Cover the top of a three-jaw gripper against hot chips and coolant while its jaws move. Lay the part on the flat top face, z 57 mm from the robot side; radii are from the central axis.

Arms point to 90°, 210° and 330°. In each, a jaw boss 21 x 11.4 with 4 mm corners stands up, centred at radius 24.5 closed and 30.5 open. A shim 17.2 wide rides on your part with each boss. It covers radius 5.7 to 43.7 when closed, and its sliding face must be at z 59 with nothing standing proud.

M2.5 threads are ready at radius 10.8, at 30/150/270°, and on each arm at radius 46.2, 5.2 either side. Cap ridges limit the arms to 19.6 wide, and the caps end at radius 49.5. Keep three 7.3 mm holes at radius 18, at 30/150/270°, uncovered. We use 600 a year.

A flat, hard-wearing sliding face with a complex outline suits laser-cut sheet: 2 mm stainless 304, tumbled and PTFE-coated. At this volume a press tool for the outline isn't worth having.

The plate is a three-armed star with arms 19.2 mm wide, to fit between the ridges. Each slot is 27.8 × 12.2 mm: the boss plus its 6 mm of travel and 0.4 mm all round. That leaves 3.5 mm of plate on each side. The shim overlaps the slot by a nominal 1.9 mm or more at both ends of travel.

The arms meet in 20 mm blends that come to 14.2 mm from the axis. This leaves room for the inner screws and stops just short of the 7.3 mm holes, whose edges start at 14.35 mm. All nine screw holes are countersunk to 5.7 mm, so that 4.7 mm heads lie below the face and can't catch the shims.

The model, in build123d:

```python
"""Dust plate."""

from math import cos, radians, sin
from build123d import *

ARMS = (90, 210, 330)
SIDES = (30, 150, 270)
JAW_STROKE = 6
CLEARANCE = {2: 2.2, 2.5: 2.9, 3: 3.4, 4: 4.3, 5: 5.3, 6: 6.6}
TOP_Z = 57
JAW_MID = 24.5
BOSS_L = 21
BOSS_W = 11.4
BOSS_R = 4
PLATE_T, PLATE_W, PLATE_END, PLATE_CORNER, PLATE_BLEND = 2, 19.2, 49.4, 1.5, 20
PLATE_TOP = TOP_Z + PLATE_T
PLATE_SCREW_R, TIP_SCREW_R, TIP_SCREW_Y = 10.8, 46.2, 5.2
PLATE_SINK = 5.7
SLOT_PLAY = 0.4
DOWN = (Align.CENTER, Align.CENTER, Align.MAX)
OUTWARD = (Align.MIN, Align.CENTER)


def polar(angle, r, z=0, side=0):
    """The point r from the axis at that angle, and so far to its left."""
    a = radians(angle)
    return (r * cos(a) - side * sin(a), r * sin(a) + side * cos(a), z)


PLATE_SCREWS = [polar(angle, PLATE_SCREW_R, PLATE_TOP) for angle in SIDES]
PLATE_SCREWS += [polar(angle, TIP_SCREW_R, PLATE_TOP, side * TIP_SCREW_Y) for angle in ARMS for side in (-1, 1)]


def hole(d, depth):
    Cylinder(d / 2, depth, align=DOWN, mode=Mode.SUBTRACT)


def countersink(d):
    Cone(0, d / 2, d / 2, align=DOWN, mode=Mode.SUBTRACT)


def star(length, width, blend):
    """Three arms with round blends between them."""
    with BuildSketch() as outline:
        for angle in ARMS:
            Rectangle(length, width, rotation=angle, align=OUTWARD)
        fillet(outline.vertices().sort_by_distance((0, 0))[:3], blend)
    return outline.sketch


def dust_plate_outline():
    with BuildSketch() as outline:
        add(star(PLATE_END, PLATE_W, PLATE_BLEND))
        fillet(outline.vertices().sort_by_distance((0, 0))[-6:], PLATE_CORNER)
        with PolarLocations(JAW_MID + JAW_STROKE / 2, 3, start_angle=ARMS[0]):
            RectangleRounded(BOSS_L + JAW_STROKE + 2 * SLOT_PLAY, BOSS_W + 2 * SLOT_PLAY, BOSS_R + SLOT_PLAY, mode=Mode.SUBTRACT)
    return outline.sketch


with BuildPart() as plate:
    extrude(Plane.XY.offset(TOP_Z) * dust_plate_outline(), PLATE_T)
    with Locations(*PLATE_SCREWS):
        hole(CLEARANCE[2.5], PLATE_T)
        countersink(PLATE_SINK)

result = plate.part
```
